- Holds the tail ends of two maple scales on a corkscrew's handle, and keeps its two liners from being squeezed onto the blade between them.
- Heights from the middle plane, both sides alike.
- Blade slot: −1.35 to 1.35, crossed in the open. The spring's edge runs 1.8 mm from the pin's axis, and the blade clears anything up to 3.6 mm across.
- Liners: 1.35 to 2.56, with 2.1 mm holes.
- Scales: 2.1 mm holes, opening in a 118° cone to 2.6 mm at height 6.26, and straight from there to the domed surface, crest at 7.06.
- Load: a hand's squeeze, taken as 200 N. The scales are glued as well; maple splits if a head is driven hard.
- Damp, wine; the ends are seen and touched.
- 3,000 a year.

Two jobs meet in one small pin: a light rivet for wood, and a spacer for steel. Nickel silver suits both. It is soft enough to peen without splitting the maple, resists wine, and makes a neat bright dot in the wood.

A plain pin could not keep the liners apart. So this one is turned from 3 mm bar, and the full diameter is left as a collar 2.7 mm long, exactly the slot's width. At 3 mm it stays 0.3 mm clear of the spring. Its shoulders bear on the liners with 200 N over 3.6 mm², or 55 MPa.

The 2 mm ends pass through liners and scales. Light peening swells them to fill the 2.1 mm holes and the shallow cones, with heads 2.6 mm across. The ends are then dressed to the scales' dome, so nothing catches the hand.

CAD program (FreeCAD, mm):

```python
"""Scale pin."""

import math

import FreeCAD as App
import Part
from FreeCAD import Vector

SLOT = 2.7  # the spring, ground
LINER = 1.21  # stock sheet
SIDE = SLOT / 2 + LINER  # middle plane to the flat of bolsters and scales
CROWN, CROWN_FALL, DOME = 4.5, 1, 7  # height of the grip, its fall toward the head, length of the tail's dome
SCALE_PIN_AT = (26.6, 24)
RIVET = (2, 2.1, 2.6, 118)
RIVET_SEAT = 3.7
COLLAR_D = 3  # on the scale pin: it keeps the liners apart across the blade's well
TAIL_TIP, TAIL_SLOPE, HEAD_SLOPE = (0.4, 16.9), 21, 7
BACK = [TAIL_TIP, (1.6, 21.3), (9.6, 26.1), (21.5, 29.3), (33.5, 29.5), (47.8, 26.9), (63.6, 22.7), (76, 20.4), (90, 19.6), (108, 20.9)]
BELLY = [TAIL_TIP, (5, 14.1), (13.9, 16.3), (26.3, 18.5), (40.6, 17.6), (57.4, 14.6), (68.3, 11.3), (80, 9.2), (95, 9.4), (108, 11)]


def heading(angle):
    return Vector(math.cos(math.radians(angle)), math.sin(math.radians(angle)), 0)


def fair(points, start, end):
    """A smooth line through the points, with its slopes at both ends."""
    curve = Part.BSplineCurve()
    curve.interpolate(
        Points=[Vector(x, y, 0) for x, y in points],
        InitialTangent=heading(start),
        FinalTangent=heading(end),
    )
    return curve.toShape()


def grip_lines():
    """Belly and back, each from the tip of the tail to the head."""
    return fair(BELLY, TAIL_SLOPE - 90, HEAD_SLOPE), fair(BACK, TAIL_SLOPE + 90, HEAD_SLOPE)


def point_at(edge, share):
    """The point at a share of the edge's length."""
    return edge.valueAt(edge.getParameterByLength(share * edge.Length))


def arch(low, high, height):
    """Section of the grip."""
    rise = Vector(0, 0, height * 4 / 3)
    curve = Part.BezierCurve()
    curve.setPoles([low, low + rise, high + rise, high])
    return Part.Wire([curve.toShape(), Part.LineSegment(high, low).toShape()])


def crown(sections=48):
    """The one contour that bolsters and scale share."""
    belly, back = grip_lines()
    arches = []
    for k in range(sections):
        share = (k + 0.25) / (sections - 0.75)
        low, high = point_at(belly, share), point_at(back, share)
        centre = (high + low) * 0.5
        dome = min((centre - Vector(TAIL_TIP[0], TAIL_TIP[1], 0)).Length / DOME, 1)
        height = (CROWN - CROWN_FALL * max(2 * share - 1, 0) ** 2) * math.sqrt(dome * (2 - dome))
        arches.append(arch(low, high, height))
    return Part.makeLoft(arches, True)


def countersink(pin, top):
    """A pin's hole, with the cone that its head fills up to the height top."""
    _, hole, head, angle = pin
    depth = (head - hole) / 2 / math.tan(math.radians(angle / 2))
    profile = [(0, 0), (hole / 2, 0), (hole / 2, top - depth), (head / 2, top), (head / 2, top + 2), (0, top + 2), (0, 0)]
    face = Part.Face(Part.makePolygon([Vector(x, 0, z) for x, z in profile]))
    return face.revolve(Vector(0, 0, 0), Vector(0, 0, 1), 360)


def peened(pin, top, in_grip_at):
    """Upper half of a pin as riveted: it has swollen to fill its holes and countersinks, and is polished flush with the grip."""
    head = pin[2]
    grip = crown()
    grip.translate(Vector(-in_grip_at[0], -in_grip_at[1], SIDE))
    # the block reaches 1 mm into the crown
    block = Part.makeBox(2 * head, 2 * head, 2 * SIDE + 1, Vector(-head, -head, -SIDE))
    return countersink(pin, top).common(grip.fuse(block))


collar = Part.makeCylinder(COLLAR_D / 2, SLOT / 2)

half = peened(RIVET, SIDE + RIVET_SEAT, SCALE_PIN_AT).fuse(collar)
result = half.fuse(half.mirror(Vector(0, 0, 0), Vector(0, 0, 1)))
Part.show(result)
```
